Small mount, four to a vehicle and 48 a year, that holds a ring of spray nozzles in front of a fan's mouth.

Measured from the fan's axis:
- Nozzle ring: stainless box section 28 × 28 × 4 mm at a mean radius of 225 mm; the mounts are welded to its flat back.
- Fan mouth: a flat lip from radius 178 to 193 mm, where it bends back into a cone, with four M6 threads at radius 186 mm, screwed from the front.
- The ring with its nozzles and water weighs about 8 kg. The jets push it back toward the lip with 115 N.
- Always wet, shaken by the fan; the ring comes off for cleaning.

The tab is welded to a stainless ring, so it is 304 as well: a flat laser-cut piece, 52 × 26 × 4 mm, with one 6.6 mm hole and rounded corners.

It lies between the ring's back and the lip, so it is bracket and spacer in one. The ring lies outside the lip, so the jets' 29 N on each tab tips it over the lip's edge, 7 mm from the screw and 32 mm from the middle of the ring's section. That pulls each screw with 29 × 32 / 7, about 130 N at most; the ring's weight adds about 20 N across it, and the fan its shaking. An M6 screw bears this easily.

Its outer end reaches radius 227 mm, 16 mm under the ring and past the rounded corner of the box, so there is flat metal to weld. The screw stays 25 mm inside the ring's inner face, open to a key from the front.

From the hole's centre I keep 11 mm to the inner end. That end stands 3 mm inside the mouth, a small price in air for sound metal round the screw.

The part in FreeCAD (millimetres):

```python
"""Ring tab. The origin is the centre of the screw hole, 186 from the fan's axis; x runs outward, z from the ring's back to the lip."""

import FreeCAD as App
import Part
from FreeCAD import Vector

MANIFOLD_R = 225
TAB = 4
TAB_SCREW_R = 186
CLEAR = {3: 3.4, 4: 4.5, 5: 5.5, 6: 6.6, 8: 9, 10: 11, 12: 13.5, 16: 17.5}

tab = Part.makeBox(MANIFOLD_R + 2 - TAB_SCREW_R + 11, 26, TAB, Vector(-11, -13, 0))
tab = tab.makeFillet(4, [e for e in tab.Edges if e.BoundBox.ZLength > TAB / 2])

result = tab.cut(Part.makeCylinder(CLEAR[6] / 2, TAB))
Part.show(result)
```
